This cover closes the grease-filled gear case beside a tow tractor's drive wheel and carries the outer ends of two shafts; 150 are made a year. From the wheel axis on the joint face, with x up the case, the case runs from x -90 to 270 and is 180 wide. The wheel shaft's 25 × 52 × 15 bearing sits at x 0 and brings up to 4,700 N; the layshaft's 20 × 47 × 14 bearing sits at x 93 with 1,900 N, and its shaft ends 14 mm past the joint; a motor shaft at x 183 ends 2 mm past it. The case offers M6 threads at (-72, ±68), (46, ±79), (150, ±78) and (228, ±76), and 6 mm pins, 12 mm proud, at (-52, 79) and (190, -79). Grease is filled through an M10 × 1 plug at x 145, and the unit swings in a floor well that leaves 28 mm outside the joint.

Two bearing seats must line up with their partners in the case, so the cover is milled from 6061 plate with seats, pin hole and pin slot in one set-up. It is 22 mm thick: 15.2 mm for the larger bearing, a relief to 18 mm that keeps its turning inner ring free, and 4 mm of floor. Both seats are 0.2 mm deeper than their bearings, so the cover's screws don't load them.

One pin places the cover in a 6.03 mm hole. The other only stops it turning, in a 6.03 × 7 mm slot that points at the first. It takes up about 0.5 mm either way over the 289 mm between them, where two round holes would have to match exactly. Eight screw heads are sunk 6.5 mm, so none stands out into the well. At 4,700 N the seat's pressure is about 6 MPa, which aluminium bears easily.

CAD program (CadQuery, mm):

```python
"""Gear cover. Closed on liquid sealant; the case holds semi-fluid grease.
z runs outward from the drive wheel's middle: the joint face lies at z = 118, the outer face at z = 140."""

import math
import cadquery as cq

SIDES = (-1, 1)  # left, right
FAST_M, FAST_TEETH = 1.5, (21, 99)
SLOW_M, SLOW_TEETH = 2, (17, 76)
LAY_X = SLOW_M * sum(SLOW_TEETH) / 2  # above the wheel's axis
MOTOR_X = LAY_X + FAST_M * sum(FAST_TEETH) / 2
SPLIT_U = 118
COVER_U = 140
CASE_W, CASE_FOOT, CASE_HEAD, CASE_R = 180, -90, 270, (25, 8)  # width, lower and upper end, corner radii at each end
COVER_SCREWS = [(x, s * y) for x, y in ((-72, 68), (46, 79), (150, 78), (228, 76)) for s in SIDES]
COVER_DOWELS = [(-52, 79), (190, -79)]
COVER_DOWEL_FIT, COVER_SLOT = 6.03, (7, 13)  # hole and slot across; the slot's length and depth
COVER_SLOT_ANGLE = math.degrees(math.atan2(COVER_DOWELS[0][1] - COVER_DOWELS[1][1], COVER_DOWELS[0][0] - COVER_DOWELS[1][0]))
COVER_RELIEFS = [(0, 42, 18), (LAY_X, 38, 17), (MOTOR_X, 30, 6)]  # place, diameter, depth
PLUG_X = 145
COVER_SINK = 6.5
B6205 = (25, 52, 15)
B6204 = (20, 47, 14)
END_FLOAT = 0.2  # in the cover's seats, so that its screws don't load the bearings
CLEAR = {3: 3.4, 4: 4.5, 5: 5.5, 6: 6.6, 8: 9, 10: 11, 12: 13.5}
BREAK = 0.5  # lead-in on turned and bored edges


def bore(d, depth):
    """A seat that runs up from z = 0, with its lead-in."""
    return (
        cq.Workplane("XZ")
        .polyline([(0, 0), (d / 2 + BREAK, 0), (d / 2, BREAK), (d / 2, depth), (0, depth)])
        .close()
        .revolve(360, (0, 0, 0), (0, 1, 0))
    )


cover = (
    cq.Workplane("XY", origin=((CASE_HEAD + CASE_FOOT) / 2, 0, SPLIT_U))
    .rect(CASE_HEAD - CASE_FOOT, CASE_W)
    .extrude(COVER_U - SPLIT_U)
)
cover = cover.edges("|Z and <X").fillet(CASE_R[0])
cover = cover.edges("|Z and >X").fillet(CASE_R[1])

for x, bearing in ((0, B6205), (LAY_X, B6204)):
    cover = cover.cut(bore(bearing[1], bearing[2] + END_FLOAT).translate((x, 0, SPLIT_U)))
for x, d, depth in COVER_RELIEFS:
    cover = cover.cut(cq.Workplane("XY", origin=(x, 0, SPLIT_U)).circle(d / 2).extrude(depth))

cover_slot = (
    cq.Workplane("XY", origin=(*COVER_DOWELS[1], SPLIT_U))
    .slot2D(COVER_SLOT[0], COVER_DOWEL_FIT, COVER_SLOT_ANGLE)
    .extrude(COVER_SLOT[1])
)
cover = cover.cut(cover_slot)

cover = (
    cover.faces(">Z")
    .workplane(origin=(0, 0, COVER_U))
    .pushPoints(COVER_SCREWS)
    .cboreHole(CLEAR[6], 11, COVER_SINK)
    .pushPoints([COVER_DOWELS[0]])
    .hole(COVER_DOWEL_FIT)
    .pushPoints([(PLUG_X, 0)])
    .hole(10)  # M10 x 1 for the grease plug
)

result = cover
```
